The folding roof of our gantry robot is made of links, and this is the straight middle of one kind of side link. Eight a year.

It joins two milled aluminium ends by welding. Their shoulders stand 850 apart. Each end has a spigot 39.7 in diameter and 35 long that enters the part, with a 5 mm cross hole 25 from the shoulder. A spring pin there must fix the ends' angle to each other before welding.

When the roof folds, the part swings into a slot 56 wide in the neighbouring link. Nylon clamps and cable ties go round it and are made to suit.

The worst load comes with the roof open, when 1,000 N hits the head of a leg: about 610 N m of bending at a weld, by estimate. Allow 96 MPa beside a weld. The roof's mass is lifted at every fold, so keep it light.

The spigots ask for a bore of 40, and the slot allows less than 56 outside. That leaves the wall to choose, and the weld decides it.

A 4 mm wall has a section modulus of 5,620 mm³ and would see 109 MPa, over the 96 allowed. With 5 mm, outside 50, it is 7,250 mm³ and 84 MPa. The tube then has 3 to either side of the slot.

So it is stock tube in 6061-T6, sawn to 850. One jig drills the cross holes 25 from each end in a single clamping, which sets the angle between them. The same jig drills a 4 mm vent 95 from one end, clear of the spigot, so air can escape when the second end is welded shut.

CAD program (CadQuery, mm):

```python
"""Long tube."""

import cadquery as cq

LINK = 985
LINK_D, LINK_WALL = 50, 5
CLOCK_D, CLOCK_AT = 5, 25  # the spring pin that clocks a link's end in its tube
FORK_L = 80
KNEE_LUG_L = 55
LONG_TUBE = LINK - FORK_L - KNEE_LUG_L
VENT_D, VENT_AT = 4, 95

length = LONG_TUBE

tube = cq.Workplane("XY").circle(LINK_D / 2).circle(LINK_D / 2 - LINK_WALL).extrude(length)

# the vent goes through the +X wall only, the pin holes through both walls
vent = cq.Workplane("YZ").center(0, VENT_AT).circle(VENT_D / 2).extrude(LINK_D)
clock = (
    cq.Workplane("YZ")
    .pushPoints([(0, CLOCK_AT), (0, length - CLOCK_AT)])
    .circle(CLOCK_D / 2)
    .extrude(LINK_D, both=True)
)

result = tube.cut(vent).cut(clock)
```
